This piece carries the hand grip at the rear of a 2 kg drum-opening tool. Measure along the handle's axis from the plane where this piece meets the tool's steel head.

The head is 26.9 mm round up to 1 mm ahead of that plane and should run on without a step. A spigot 23.3 mm in diameter sticks out 10 mm and tapers over its last 4 mm. At its root is a 45° cone, 24.9 mm across at the datum. The joint is permanent. The rubbery grip starts at 87 mm and has a blind bore 115 mm deep, which stretches to fit.

The user holds back the tool's torque with up to 90 N sideways, about 147 mm from the datum. The joined frame is later dipped in wet baths, and no liquid may stay trapped at the spigot. The whole tool is carried all day, so weight counts. 3,000 a year.

The head's 26.9 mm is the outside of 3/4 in pipe, so a sawn length of mild steel S235 tube fits flush. Its 1.5 mm wall leaves a 23.9 mm bore, 0.3 mm clear of the spigot all round.

The length is 87 + 115 = 202 mm, down to the bottom of the grip. Bending at the joint is 90 N x 147 mm / 720 mm³ = 18 MPa in the wall, and 26 MPa in the 1 mm deep weld, so a thicker wall would only add weight. The tube weighs 0.19 kg; a solid bar would weigh 0.9 kg.

The front edge of the bore is bevelled to seat on the spigot's 45° cone, which centres the tube for welding. A 3 mm hole underneath, 8 mm from the joint, opens beside the spigot's tapered end. It lets hot gas out during welding and drains the closed end after the baths.

On a smooth tube, only the rubber's stretch keeps the grip from creeping or turning. So the tube has a diamond knurl 25 mm long under the grip, from 172 to 197 mm, for the rubber to settle into. The last 5 mm stay plain, to start the grip on the tube. The knurl is 0.3 mm deep and leaves 1.2 mm of wall, behind the hand's push, where the tube is hardly bent. It is rolled before welding and the baths, with a plug in the bore to back the thin wall.

The model, in CadQuery:

```python
"""Handle tube, along z from the plane where it meets the head; +y is down.

SHANK_END and TUBE_END count from the tool's main pivot, 133 mm ahead of that plane.
"""

import cadquery as cq

SHANK_D, SHANK_END = 26.9, 133
SPIGOT_CONE_D = 24.9
DRAIN_D, DRAIN_Y = 3, 8  # under the tube: vents the weld and drains the plating baths
TUBE_WALL = 1.5
TUBE_END = 335
TUBE_KNURL_L, KNURL_LEAD = 25, 5  # under the grip; the plain lead starts the rubber
KNURL_TEETH, KNURL_ROWS, KNURL_DEPTH = 36, 12, 0.3

tube = (
    cq.Workplane("XY")
    .circle(SHANK_D / 2)
    .circle(SHANK_D / 2 - TUBE_WALL)
    .extrude(TUBE_END - SHANK_END)
)

# seats on the spigot's cone
cone = (
    cq.Workplane("XZ")
    .polyline([(0, 0), (SPIGOT_CONE_D / 2, 0), (0, SPIGOT_CONE_D / 2)])
    .close()
    .revolve(360, (0, 0, 0), (0, 1, 0))
)
drain = cq.Workplane("XZ", origin=(0, 0, DRAIN_Y)).circle(DRAIN_D / 2).extrude(-SHANK_D)

# diamond knurl, 2 mm pitch: staggered rows of pits, each cut from 0.1 outside the tube
row_step = TUBE_KNURL_L / (KNURL_ROWS + 0.5)
knurl_start = TUBE_END - SHANK_END - KNURL_LEAD - TUBE_KNURL_L
pit = (
    cq.Workplane("XZ", origin=(0, SHANK_D / 2 + 0.1, 0))
    .polyline([(-1.1, 0), (0, -1.7), (1.1, 0), (0, 1.7)])
    .close()
    .extrude(KNURL_DEPTH + 0.1, taper=45)
    .val()
)
knurl = cq.Compound.makeCompound(
    [
        pit.moved(
            cq.Location(
                cq.Vector(0, 0, knurl_start + (row + 0.75) * row_step),
                cq.Vector(0, 0, 1),
                (k + (row % 2 + 0.5) / 2) * 360 / KNURL_TEETH,
            )
        )
        for row in range(KNURL_ROWS)
        for k in range(KNURL_TEETH)
    ]
)

result = tube.cut(cone).cut(drain).cut(knurl)
```
